An upright handle for one hand, by which an operator pushes a tool carriage along its rail all day. It screws onto a steel stem with an M12 end 22 mm long and a 16 mm shoulder; the 4 mm of that end next to the shoulder are a relief without thread. On top it takes an M12 push button whose body reaches 16 mm down and whose head is 16 mm wide, within reach of the thumb. The button's 3 mm lead leaves through the stem. A hard shove of 300 N lands at mid-height. Hands may be oily, and the hall can be cold; 160 are needed a year.

At 160 a year a mould isn't worth making, so the grip is turned from acetal rod. Acetal feels warm in the hand, doesn't mind oil and holds a thread.

It is 130 mm long, which gives a whole hand room below the button, and 38 mm thick. The side swells slightly towards the lower third and narrows at the top to a 20 mm flat, just wider than the button's head, so the thumb finds it.

A 6 mm hole runs right through for the lead. The lower thread is 26 mm deep, so the stem's 22 mm end never touches bottom and its shoulder seats on the grip. The upper thread is 18 mm deep for the button's 16.

The lower thread carries the shove. With 18 mm of it engaged, the middle of that length lies 13 mm up the grip, so 300 N at 65 mm has a lever of 52 mm and presses on it with about 300 / (12 × 18) + 6 × 15,600 / (12 × 18²) = 25 N/mm², less than half of what acetal bears.

The model, in build123d:

```python
"""Grip."""

import math
from build123d import *

RIGHT, BACK, UP = Vector(1, 0, 0), Vector(0, 1, 0), Vector(0, 0, 1)
DOWN = -UP
PITCH = {3: 0.5, 4: 0.7, 5: 0.8, 6: 1, 8: 1.25, 10: 1.5, 12: 1.75, 16: 1.5, 22: 1.5}  # 16 and 22 are fine threads
DRILL_POINT = 118
GRIP_D = 38
GRIP_L = 130
STEM_BORE = 6
STEM_THREAD = 22


def at(point, way=UP, side=None):
    """A place whose z points along way, and whose x along side."""
    side = side or (BACK if abs(way.X) > 0.9 else RIGHT)
    return Location(Plane(origin=point, x_dir=side, z_dir=way))


def outline(*corners):
    """A face through corners (u, v) or (u, v, radius)."""
    points, ends = [Vector(*c[:2]) for c in corners], []
    for k, corner in enumerate(corners):
        here, radius = points[k], corner[2] if len(corner) > 2 else 0
        back, on = (points[k - 1] - here).normalized(), (points[(k + 1) % len(points)] - here).normalized()
        half = math.radians(back.get_angle(on)) / 2
        if radius:
            reach = radius / math.tan(half)
            ends.append((here + back * reach, here + (back + on).normalized() * (radius / math.sin(half) - radius), here + on * reach))
        else:
            ends.append((here,))
    edges = []
    for k, end in enumerate(ends):
        if (end[0] - ends[k - 1][-1]).length > 1e-6:
            edges.append(Edge.make_line(ends[k - 1][-1], end[0]))
        if len(end) == 3:
            edges.append(Edge.make_three_point_arc(*end))
    face = Face(Wire(edges))
    return face if face.normal_at().Z > 0 else -face


def turned(*profile):
    """A solid of revolution about z through (radius, z) or (radius, z, fillet)."""
    return Solid.revolve(Plane.XZ * outline(*profile), 360, Axis.Z)


def peg(points, way, d, length, mode=Mode.ADD):
    with Locations([at(point, way) for point in points]):
        Cylinder(d / 2, length, align=(Align.CENTER, Align.CENTER, Align.MIN), mode=mode)


def socket(points, way, d, depth):
    """Flat-bottomed holes in a face that looks along way."""
    peg(points, -way, d, depth, Mode.SUBTRACT)


def tip(d):
    return d / 2 / math.tan(math.radians(DRILL_POINT / 2))


def drill(points, way, d, depth=500, sink=0):
    """Drilled holes in a face that looks along way, countersunk to the diameter sink."""
    mouth = [(sink / 2, 0), (d / 2, (d - sink) / 2)] if sink else [(d / 2, 0)]
    cutter = turned((0, 0), *mouth, (d / 2, -depth), (0, -depth - tip(d)))
    add([at(point, way) * cutter for point in points], mode=Mode.SUBTRACT)


def tap(points, way, d, depth=None):
    """Tapped holes: through, or blind with the core drilled three pitches deeper."""
    if depth is None:
        return drill(points, way, d)
    drill(points, way, round(d - PITCH[d] + 0.01, 1), depth + 3 * PITCH[d])
    socket(points, way, d, depth)


r = GRIP_D / 2
with BuildPart() as grip:
    add(turned((0, 0), (r - 2, 0), (r - 1, 1), (r, GRIP_L / 3, 200), (r - 1, GRIP_L - 14, 20), (r - 9, GRIP_L), (0, GRIP_L)))
    drill([Vector()], DOWN, STEM_BORE)
    tap([Vector()], DOWN, 12, STEM_THREAD + 4)
    tap([UP * GRIP_L], UP, 12, 18)

result = grip.part
```
